Each boom of an unmanned aircraft is a thin carbon tube of 30 mm, held in metal saddles and screwed up under the wing. The M6 screw passes straight through saddle and tube, in a hole of 10.1 mm, and would crush the tube when tightened to about 5 kN. A part is needed that takes this force from the screw's washer to the wing's hardpoint. The saddle's two end faces are 49.5 apart. A rotor's thrust adds up to about 510 N at one saddle. Four go into an aircraft, 480 a year, and they stay in place when the boom is taken off.

This is a column in a hole, so a length of drawn tube is enough. It is 10 mm outside, 7 inside and 49.5 long, sawn square, tumbled and anodised.

The length equals the saddle's height. The washer then bears on metal that runs straight through to the hardpoint, and the carbon wall carries none of the clamping.

The section is π/4 × (10² − 7²) = 40 mm². With 5 kN from the screw and 510 N from the rotor it bears about 138 MPa, well under the yield of 6061-T6, so steel isn't needed.

The 7 mm bore leaves the M6 screw half a millimetre all round, so it finds its thread in the wing through a long hole. Outside, 0.1 mm of play is room for the glue that keeps the sleeve in its saddle. Anodising gives the glue a good surface.

The model, in CadQuery:

```python
"""Saddle sleeve. It takes the boom screw's clamping force past the tube."""

import cadquery as cq

WING_Z = 357  # the plane in which the wing's and the pod's shells meet
BOOM_Z = 332
BAR_Z = -2
TUBE_Z = -7
SADDLE_LOW = -19.5
CRUSH_D = 10
CRUSH_BORE = 7
SADDLE_HIGH = WING_Z + BAR_Z - BOOM_Z - TUBE_Z

length = SADDLE_HIGH - SADDLE_LOW

result = (
    cq.Workplane("XY")
    .circle(CRUSH_D / 2)
    .circle(CRUSH_BORE / 2)
    .extrude(length)
)
```
